A servo opens and closes a small gripper through two links. This piece sits on the servo and drives both.

Take z = 0 at the end of the servo's upright spline, which has 24 teeth on 5.8 mm and an M2.5 thread for a screw from above. The servo's collar lies at z = -3.4. The links are 2.4 mm thick and hang on the crank pins between z = 1.7 and 4.1. To give the jaws their stroke, the pins must stand at a radius of 9.5 mm, opposite each other. They are steel, pressed in from below, with a knurl 2.2 mm across and 2.9 mm long.

During the stroke each link comes within 5.3 mm of the axis, and each jaw, below the links, within 5.1 mm. Two fixed guide ribs, between z = -3 and -1, pass the axis at 4.8 mm on either side. Whatever goes down to the spline must stay inside all of these.

The servo stalls at 0.40 N m, when each link can pull its pin with up to 100 N, and turns the piece by about 125 degrees. Indoors, dry; 2,000 a year.

A round disc on a hub suits the two opposite pins, and a two-plate mould makes it with its spline socket. ABS is tough and lets the pins' knurls cut in. At stall, 100 N over a knurl of 2.2 x 2.9 mm presses on the plastic with 16 MPa on average. But the link bears on the pin 0.75 mm below the disc and tilts it, so the plastic must push one way at the hole's mouth and the other way at its far end. Even when evenly spread, that takes 52 MPa, and ABS yields at about 45: such pins could work loose at stall. The disc is therefore 4 mm thick, and the pins' designer is asked for knurls 3.9 mm long instead of 2.9 mm, which brings this down to 36 MPa.

The disc is 24.4 mm across and 4 mm thick, so the 3.9 mm knurls hold over their whole length in holes of 2.17 mm. Its underside lies at z = 4.2, 0.1 mm above the links.

From there the hub goes down 7.3 mm and stops 0.3 mm above the servo's collar. It is 9 mm across, which leaves 1.5 mm of wall round the spline, 0.8 mm to the passing links and 0.3 mm to the guide ribs. The screw's head lies deep in the hub on a 1.5 mm floor, just above the spline, so a short screw is enough.

The model, in FreeCAD:

```python
"""Crank. The disc's underside lies on z = 0."""

import math
import FreeCAD as App
import Part
from FreeCAD import Vector

LEAD_IN = 0.4  # chamfer at the socket's mouth
# standard servo
SERVO_TOP = 8.4
SERVO_COLLAR = 9.6
SERVO_SPLINE_D = 5.8
SERVO_TEETH = 24
SERVO_SPLINE = 13
SERVO_SCREW = 2.5
SPLINE_DEPTH, SPLINE_PLAY = 0.25, 0.02  # a moulded socket is a light push on its spline, as a horn is
HUB_GAP = 0.3  # between a servo's collar and what sits on its spline
GRIP_TOP = 4.6
GRIP_DECK = 1.6
HUB_WALL = 1.6
HUB_FLOOR = 1.5
SPLINE_SEAT_D = 5.4
JAW_TOP = 9.2
CRANK_D = 24.4
CRANK_T = 4  # holds knurls 3.9 long, which the links' pull tilts
CRANK_R = 9.5
LINK_T = 2.4
LINK_FLOAT = 0.1
KNURL_D = 2.2
KNURL_HOLE = KNURL_D - 0.03  # the knurl's crests stand 0.1 above its diameter and cut into the ABS
DRAFT = 0.6


def polar(r, angle):
    return r * math.cos(math.radians(angle)), r * math.sin(math.radians(angle))


def slope(height):
    """How far a moulded wall leans in over that height."""
    return height * math.tan(math.radians(DRAFT))


GRIP_LUG_Z = GRIP_TOP - GRIP_DECK - SERVO_TOP
LINK_Z = JAW_TOP + LINK_FLOAT
CRANK_Z = LINK_Z + LINK_T + LINK_FLOAT


def spline_section(z, play=0.0):
    """The servo's output spline: Hitec 24 teeth on 5.8."""
    tip, step = SERVO_SPLINE_D / 2 + play, 180 / SERVO_TEETH
    points = [Vector(*polar(tip - SPLINE_DEPTH * (k % 2), k * step), z) for k in range(2 * SERVO_TEETH)]
    return Part.Face(Part.makePolygon(points + [points[0]]))


def spline_socket():
    """What a hub leaves free for the spline, with a lead-in at the mouth; in the servo's coordinates."""
    mouth, tip = SERVO_COLLAR + HUB_GAP, SERVO_SPLINE_D / 2
    teeth = spline_section(mouth, SPLINE_PLAY).extrude(Vector(0, 0, SERVO_SPLINE - mouth))
    lead_in = Part.makeCone(tip + LEAD_IN, tip - LEAD_IN, 2 * LEAD_IN, Vector(0, 0, mouth))
    return teeth.fuse(lead_in)


lug_z = GRIP_LUG_Z - CRANK_Z
seat_depth = CRANK_T - lug_z - SERVO_SPLINE - HUB_FLOOR
socket = spline_socket().translated(Vector(0, 0, lug_z))

crank = Part.makeCylinder(CRANK_D / 2, CRANK_T)
rim = [e for e in crank.Edges if abs(e.CenterOfMass.z - CRANK_T) < 1e-4]
crank = crank.makeFillet(0.5, rim)

# hub
hub_r = SERVO_SPLINE_D / 2 + HUB_WALL
hub_height = -(lug_z + SERVO_COLLAR + HUB_GAP)
hub = Part.makeCone(hub_r, hub_r - slope(hub_height), hub_height, Vector(0, 0, 0), Vector(0, 0, -1))
crank = crank.fuse(hub).removeSplitter()
root = [
    e for e in crank.Edges
    if isinstance(e.Curve, Part.Circle) and abs(e.CenterOfMass.z) < 1e-4 and abs(e.Curve.Radius - hub_r) < 1e-4
]
crank = crank.makeFillet(0.4, root)

crank = crank.cut(socket)
seat = Part.makeCone(
    SPLINE_SEAT_D / 2, SPLINE_SEAT_D / 2 + 2 * slope(seat_depth), seat_depth, Vector(0, 0, CRANK_T - seat_depth)
)
crank = crank.cut(seat)
crank = crank.cut(Part.makeCylinder(SERVO_SCREW / 2 + 0.1, hub_height + CRANK_T + 2, Vector(0, 0, -hub_height - 1)))
for y in (-CRANK_R, CRANK_R):
    crank = crank.cut(Part.makeCylinder(KNURL_HOLE / 2, CRANK_T + 2, Vector(0, y, -1)))

result = crank.removeSplitter()
Part.show(result)
```
